A feed roller is lifted into a finished frame and gets its shaft ends afterwards, from outside. This is the end that carries no drive; it also locates the roller lengthwise.

Datum: the outer face of the plug that is welded into the roller's tube, 42 mm inside the tube's end; outward positive.
- The face has a 30 mm centre bore, six M8 threads and three 8 mm pin holes, all on a 64 mm circle. The pins stand at 0°, 120° and 240°, the threads every 60° from 30°.
- The stub seats on an 80 mm pad on this face; the plug's weld runs round the pad, and the tube's bore is 98.3 mm.
- It enters through a 92 mm hole in the wall.
- A fixed housing begins at 26 mm. Its lip seal, for a 50 mm shaft, lies from 26 to 34 and keeps out the shredding chamber's dust.
- A bearing 40 × 80 × 28 lies from 37 to 65 and must be held both ways.
- A jam may load the bearing with 14 kN radially, at 116 r/min.
- 50 a year.

The flange must pass the wall's 92 mm hole and stay on the 80 mm pad, clear of the weld; 78 mm does both and still surrounds the 64 mm bolt circle. I turn the stub from 42CrMo4 bar at about 30 HRC, which is strong enough as it comes but too soft for a seal's track in dust: the lip would wear a groove in it. So I have the neck induction-hardened to at least 55 HRC from 25 to 35 mm, which covers the seal with 1 mm over at each end and stops 2 mm short of the bearing's shoulder. It is then plunge-ground, which leaves no spiral marks to carry dust under the lip.

An 8 mm long pilot centres it in the roller. The flange is 12 mm thick, and with M8 cap heads on it ends at 20 mm, 6 short of the housing. From there a 50 mm neck serves as the seal's track and as the bearing's shoulder. The seat is ground to 40.02 mm, with a 1 mm fillet at its foot, and a circlip groove at 65 mm holds the bearing from outside.

At the neck's foot, 14 kN acts 39 mm away and gives 44 MPa, so the bearing's bore sets the size and strength follows.

The model, in OpenSCAD:

```openscad
// Idle stub.

$fn = 180;
eps = 0.01;

CLEARANCE = 9;  // M8
WIDTH = 1200;
WALL_T = 12;
OUTER = WIDTH / 2 + WALL_T;
SEAL_SEAT_D = 50;  // induction-hardened to at least 55 HRC from 25 to 35 off the plug's face, then plunge-ground
SEAT_D = 40.02;  // bearing seats, ground to m5
SHOULDER_R = 1;  // fillet at the foot of a bearing seat
SPHERICAL = [40, 80, 28];
SHAFT_CLIP_SLOT = 1.85;
PILOT_D = 30;
PILOT_L = 8;
STUB_FLANGE_D = 78;
STUB_FLANGE_T = 12;
STUB_SCREWS = 6;
STUB_PCD = 64;
STUB_PINS = 3;
STUB_PIN = [8, 24];  // three spring pins, ISO 8752, carry 2050 N m
PLUG_FACE = 553;
SPHERICAL_END = OUTER + 6;
SPHERICAL_START = SPHERICAL_END - SPHERICAL[2];

function polar(r, angle, about = [0, 0]) = about + r * [cos(angle), sin(angle)];

function heading(p, q) = atan2(q[1] - p[1], q[0] - p[0]);

// Radius and z round a turned piece, from corners [diameter, z]; a third number chamfers that corner.
function half_section(corners) =
    let (plain = [for (c = corners) [c[0] / 2, c[1]]], n = len(corners))
    [for (k = [0 : n - 1])
        let (c = corners[k], p = plain[k])
        each len(c) > 2
            ? [for (j = [k + n - 1, k + 1]) polar(c[2], heading(p, plain[j % n]), p)]
            : [p]];

// The filleted foot of a bearing seat, from the shoulder round to the seat.
function seat_foot(z) =
    [for (a = [270 : -5 : 180])
        let (p = polar(SHOULDER_R, a, [SEAT_D / 2 + SHOULDER_R, z + SHOULDER_R]))
        [2 * p[0], p[1]]];

// For a circlip, from z on.
function clip_groove(z) = [
    [SEAT_D, z],
    [37.5, z],
    [37.5, z + SHAFT_CLIP_SLOT],
    [SEAT_D, z + SHAFT_CLIP_SLOT]
];

function clipped_end(z) = concat(clip_groove(z), [[SEAT_D, z + 6, 1], [0, z + 6]]);

// A flanged stub shaft, measured from the face of its plug.
function stub(shoulder, end) = concat(
    [
        [0, -PILOT_L],
        [PILOT_D - 0.03, -PILOT_L, 1],
        [PILOT_D - 0.03, 0],
        [STUB_FLANGE_D, 0, 0.5],
        [STUB_FLANGE_D, STUB_FLANGE_T, 0.5],
        [SEAL_SEAT_D, STUB_FLANGE_T],
        [SEAL_SEAT_D, shoulder, 1]
    ],
    seat_foot(shoulder),
    clipped_end(end)
);

IDLE_STUB = stub(SPHERICAL_START - PLUG_FACE, SPHERICAL_END - PLUG_FACE);

module turned(corners) {
    rotate_extrude()
        polygon(half_section(corners));
}

module flange_holes(count, d, start = 0) {
    for (k = [0 : count - 1])
        rotate([0, 0, start + 360 * k / count])
            translate([STUB_PCD / 2, 0, -eps])
                cylinder(d = d, h = STUB_FLANGE_T + 2 * eps);
}

difference() {
    turned(IDLE_STUB);
    flange_holes(STUB_SCREWS, CLEARANCE, 30);
    flange_holes(STUB_PINS, STUB_PIN[0]);
}
```
